A drone battery holds two flat pouch cells, one on the other, with faces of 31 x 78 mm. We need a protective layer for the bottom of the stack and the same one for the top.

Below, the plastic floor has three openings of 4.4 x 4.3 mm. Measured from the cells' front edge, two lie 7.2 to 11.5 mm back and reach 13.2 mm from the centreline; one lies on the centreline, 62.2 to 66.5 mm back. Dust and fingertips must not reach the pouch through them.

Above, a circuit board with solder tails faces the upper cell across 2.8 mm, and soft packing has to share that gap. The side ribs stand 31.3 mm apart. The layer must insulate and resist puncture. Two per battery makes 40,000 a year.

Both places want the same thing: a thin, tough, insulating sheet over the whole face of a cell. One part serves both.

Polyester (PET) film insulates and resists a pointed solder tail far better than paper or foam. At 0.5 mm it is stiff enough to span the 4.4 mm openings without sagging, and it leaves 2.3 mm of the upper gap for the packing.

The outline is that of the cell, 31 x 78 mm, so it drops between the ribs with 0.15 mm to spare on each side. It covers the outer openings with 2.3 mm to its edge, enough for adhesive tape to seal round them. The corners are rounded by 2 mm, so that they do not dig into the pouch.

A steel-rule die cuts it from sheet. The tool is cheap and the shape has no detail that needs more.

The model, in build123d:

```python
"""Cell liner. One seals the floor's openings under the cells, the other keeps the circuit board off them.
Drawn about the middle of its underside: the centreline is x = 0, the cells' front edge y = -39."""

from math import atan2, cos, tan
from build123d import *

CUT = Mode.SUBTRACT
CLEAR = 1.8
DRIVER_WAY = 2.6
CELL = (31, 78, 8.5)
CELL_PAD = (12, 56)
LINER = CELL[:2]
LINER_T = 0.5


def oblong(x0, x1, y0, y1, r=0):
    return [(x0, y0, r), (x1, y0, r), (x1, y1, r), (x0, y1, r)]


def outline(corners, z=0, inset=0, on=Plane.XY, flowing=False):
    """A closed wire through corners (x, y, radius), counter-clockwise, moved inward by inset. flowing: spline corners, for smooth lofts."""
    spots, rounds = [Vector(x, y, z) for x, y, _ in corners], []
    for k, (_, _, r) in enumerate(corners):
        come, go = (spots[k] - spots[k - 1]).normalized(), (spots[(k + 1) % len(spots)] - spots[k]).normalized()
        turn = atan2(come.cross(go).Z, come.dot(go))
        corner = spots[k] + Vector(-come.Y - go.Y, come.X + go.X).normalized() * (inset / cos(turn / 2))
        r = r and max(r - inset * (1 if turn > 0 else -1), 0.2)
        start, end = corner - come * (r * abs(tan(turn / 2))), corner + go * (r * abs(tan(turn / 2)))
        rounds.append((start, end, r and (Edge.make_bezier(start, corner, end) if flowing else Edge.make_tangent_arc(start, come, end))))
    edges = []
    for k, (_, end, curve) in enumerate(rounds):
        edges += [curve] if curve else []
        edges.append(Edge.make_line(end, rounds[(k + 1) % len(rounds)][0]))
    return Wire(edges).moved(on.location)


CELL_PAD_PLAN, LINER_PLAN = (oblong(-width / 2, width / 2, -length / 2, length / 2, 2) for width, length in (CELL_PAD, LINER))
corners = LINER_PLAN
thickness = LINER_T
holes = ()
ways = ()

with BuildPart() as part:
    with BuildSketch():
        add(Face(outline(corners)))
        for spots, d in ((holes, CLEAR), (ways, DRIVER_WAY)):
            if spots:
                with Locations(*spots):
                    Circle(d / 2, mode=CUT)
    extrude(amount=thickness)

result = part.part
```
